Each front leg of a floor-standing therapy machine first runs forwards, then outwards. This piece makes the turn. Datum: the end of the rear member's centre line. That member arrives along x. The foot-end member leaves along y, and its centre line starts 56 mm ahead and 56 mm outward. Both are welded steel tubes, 40 wide and 35 high with 3.5 corners, tops level, with the ends to be joined already cut 22.5° off square. The foot stands a further 67 mm outward and pushes up with at most 300 N, someone leaning on the machine included. Clinic floors, often mopped. Left and right legs together take 400 a year, and I want one part number for both.

The gap runs at 45°, so the centre line is 56 × √2 = 79.2 mm long. Each end is mitred 22.5° to meet its neighbour face to face. That makes the piece 95.8 mm on its long side and 62.6 on its short one.

It is sawn from the same 40 × 35 outline as its neighbours, in S235, so the outsides run through at the welds. The foot is 135 mm from the rear joint: 300 N × 0.135 m = 40 N m. With a 2.5 mm wall the section modulus is about 3,500 mm³, so the stress is only 12 MPa. Strength doesn't settle the wall; 2.5 mm is ordinary stock that welds easily.

There are no holes, and top and bottom are alike. Turned over, the same piece fits the other leg. Powder coat after welding keeps mop water off the steel.

The part in CadQuery (millimetres):

```python
"""Knee tube. Its centre line starts at the brief's datum and runs along x, which here lies at 45° to the rear member; the long side is at +y."""

import math
import cadquery as cq

TUBE_W, TUBE_H, TUBE_WALL, TUBE_R = 40, 35, 2.5, 3.5
KNEE_X = -438
TOE_X = -494
MITRE = 22.5
KNEE_L = (KNEE_X - TOE_X) * math.sqrt(2)


def tan(angle):
    return math.tan(math.radians(angle))


length = KNEE_L
start = -MITRE
end = MITRE

bore = (
    cq.Workplane("YZ", origin=(-TUBE_W, 0, 0))
    .rect(TUBE_W - 2 * TUBE_WALL, TUBE_H - 2 * TUBE_WALL)
    .extrude(length + 2 * TUBE_W)
    .edges("|X")
    .fillet(TUBE_R - TUBE_WALL)
)

mitred = (
    cq.Workplane("XY")
    .polyline(
        [(tan(start) * y, y) for y in (TUBE_W, -TUBE_W)]
        + [(length + tan(end) * y, y) for y in (-TUBE_W, TUBE_W)]
    )
    .close()
    .extrude(TUBE_H, both=True)
)

tube = (
    cq.Workplane("YZ", origin=(-TUBE_W, 0, 0))
    .rect(TUBE_W, TUBE_H)
    .extrude(length + 2 * TUBE_W)
    .edges("|X")
    .fillet(TUBE_R)
    .cut(bore)
    .intersect(mitred)
)

result = tube
```
